Balance discs, each 6 mm thick, hang on eight M10 studs under a test table's tilting box, and an operator adds or removes them to suit each load: none to six. Each stud stands 55 mm out of the face on which the discs stack, passes them through 11 mm holes, and is one of eight on a 180 mm circle round a hub of 120 mm. What is needed is the fastener that clamps the stack on each stud at any number of discs, at every tilt, and can be undone hundreds of times from the free end; 160 a year.

The clamping height varies by 36 mm, so the bore runs right through: with few discs the stud simply reaches further up it.

With all six discs the stud stands 55 − 36 = 19 mm out of the stack. That is 1.9 diameters of thread, so the post is threaded over its first 20 mm and bored 11 mm wide beyond. With no disc the stud stands 55 mm out, and a length of 60 mm still covers its end by 5 mm, so no sharp thread is left to catch a hand at any number of discs. A post of 27 mm covers it only with five or six: with four the thread stands bare by 4 mm, and by 55 − 27 = 28 mm with no disc, and can cut a hand. Loose caps are no sure cure, since with four discs they have only those 4 mm to hold on. There is room for the length: with six discs on, the posts swing 250 mm clear of the yoke's deck. The load is small, about 97 N of discs over eight studs; what counts is wear, and C45 steel stands frequent use.

The 35 mm diameter gives a broad face round the 11 mm hole and a good grip for running it up by hand. It stays 12.5 mm clear of the hub. Between two rims of 8 mm the post is waisted to 20 mm, which keeps it to 0.18 kg; without the waist it weighs 0.41 kg, and eight of them add 1.8 kg, more than a whole disc, to the balance. Two 4 mm holes in the end, 24 mm apart, take a face spanner for the last turn. It is turned from bar with 1 mm chamfers, tapped, drilled and painted.

The part in CadQuery (millimetres):

```python
"""Post. A round nut for the weights, with two holes for a face spanner."""

import cadquery as cq

DRILL_POINT = 0.3  # of a 118 degree drill, times its diameter
POST_D = 35
POST_L = 60  # covers the stud's end even with no disc
POST_RIM, POST_WAIST_D = 8, 20  # the waist keeps the post light
POST_THREAD_L, POST_BORE_D = 20, 11  # beyond the thread the stud runs free
WEIGHT_STUD = 10


def blind_hole(d, depth):
    """What a drill takes out, from the mouth at the origin down."""
    return (
        cq.Workplane("XZ")
        .polyline([(0, 0), (d / 2, 0), (d / 2, -depth), (0, -depth - DRILL_POINT * d)])
        .close()
        .revolve(360, (0, 0), (0, 1))
    )


post = (
    cq.Workplane("XY")
    .circle(POST_D / 2)
    .extrude(POST_RIM)
    .faces(">Z")
    .workplane()
    .circle(POST_WAIST_D / 2)
    .extrude(POST_L - 2 * POST_RIM)
    .faces(">Z")
    .workplane()
    .circle(POST_D / 2)
    .extrude(POST_RIM)
    .edges(cq.selectors.RadiusNthSelector(-1))
    .chamfer(1)
    .faces(">Z")
    .workplane()
    .cboreHole(WEIGHT_STUD, POST_BORE_D, POST_L - POST_THREAD_L)
)

for x in (12, -12):
    post = post.cut(blind_hole(4, 5).translate((x, 0, POST_L)))

result = post
```
